Under the floor of an underwater vehicle, a tray has to link two cross members and carry a small instrument pod. Take the tray's top face, the centreline and amidships as datum; aft is plus.

The cross members are 70 mm wide and lie on top at y = -225 and 405. At each, M6 bolts come down at x = ±240 on its middle line, and at x = ±220, 12 mm either side of that line. Four more M6 bolts, at x = -132, -12, 56 and 176 on the middle line, pass through to steel weights or tools hung below, up to 14 kg in water altogether.

The pod weighs about 1.5 kg. Its foot stands on the tray with two M6 screws from below at x = ±20, y = 280. Nothing heavy sits elsewhere. The side walls are 275 mm from the centreline. Water should pass through freely, and every gram in air counts. Seawater, 40 a year.

The heavy loads hang right under the cross members, so the tray itself only has to hold the pod and keep its shape. A 10 mm polypropylene sheet, routed in one piece, does that without corroding.

Four ears reach out to x = ±262 for the outer bolts and stay 13 mm clear of the side walls. Between them the tray narrows to 424 mm.

Five windows with 30 mm corners let water through and take out about 1.3 kg. The strips between them are 24 to 30 mm wide. The middle window stops at y = 200, so the pod's foot at 280 stands on solid plate.

The price is stiffness. Amidships only 100 mm of the width is left, and 14 kg hung there would make the tray sag by a centimetre or more. Tools must use the bolts at the cross members.

CAD program (FreeCAD, mm):

```python
"""Ballast tray. Z = 0 is its underside; the top face, the brief's datum, is at Z = 10."""

import FreeCAD as App
import Part
from FreeCAD import Vector

SIDES = (-1, 1)  # starboard, port
CLEAR = {3: 3.4, 4: 4.5, 5: 5.5, 6: 6.6, 8: 9, 12: 13.5}


def oblong(x0, x1, y0, y1):
    return [(x0, y0), (x1, y0), (x1, y1), (x0, y1)]


def both_sides(half):
    """A whole outline from its +X half."""
    return half + [(-x, y) for x, y in half[::-1]]


def grid(xs, ys):
    return [(x, y) for y in ys for x in xs]


def about(centre, half):
    return (centre - half, centre + half)


CROSS_Y = (-225, 405)
TRAY_T, TRAY_HALF, TRAY_EAR = 10, 212, 262
TRAY_BOLTS = ((240, 0), (220, -12), (220, 12))
WEIGHT_X = (-72, 116)
WEIGHT_BOLT = 60
PYLON_SCREW = 20
POD_Y = 280


def slab(corners, start, end, r):
    """Extrudes an outline from one height to another, with its corners rounded."""
    points = [Vector(x, y, start) for x, y in corners]
    solid = Part.Face(Part.makePolygon(points + points[:1])).extrude(Vector(0, 0, end - start))
    uprights = [e for e in solid.Edges if e.BoundBox.ZLength > (end - start) / 2]
    return solid.makeFillet(r, uprights)


WEIGHT_BOLTS_X = [x for middle in WEIGHT_X for x in about(middle, WEIGHT_BOLT)]
TRAY = both_sides([(x, y + dy) for x, y, dy in (
    (TRAY_EAR, CROSS_Y[0], -30),
    (TRAY_EAR, CROSS_Y[0], 30),
    (TRAY_HALF, CROSS_Y[0], 30),
    (TRAY_HALF, CROSS_Y[1], -30),
    (TRAY_EAR, CROSS_Y[1], -30),
    (TRAY_EAR, CROSS_Y[1], 30),
)])
TRAY_WINDOWS = [oblong(-66, 66, -175, 200)] + [oblong(*about(side * 138, 48), *span) for side in SIDES for span in ((-175, 75), (105, 355))]
WEIGHT_TRAY_HOLES = grid(WEIGHT_BOLTS_X, CROSS_Y)
POD_TRAY_HOLES = [(side * PYLON_SCREW, POD_Y) for side in SIDES]
TRAY_HOLES = [(side * x, at + y) for at in CROSS_Y for side in SIDES for x, y in TRAY_BOLTS] + WEIGHT_TRAY_HOLES + POD_TRAY_HOLES

tray = slab(TRAY, 0, TRAY_T, 8)
windows = [slab(window, -1, TRAY_T + 1, 30) for window in TRAY_WINDOWS]
holes = [Part.makeCylinder(CLEAR[6] / 2, TRAY_T + 2, Vector(x, y, -1)) for x, y in TRAY_HOLES]

result = tray.cut(windows + holes)
Part.show(result)
```
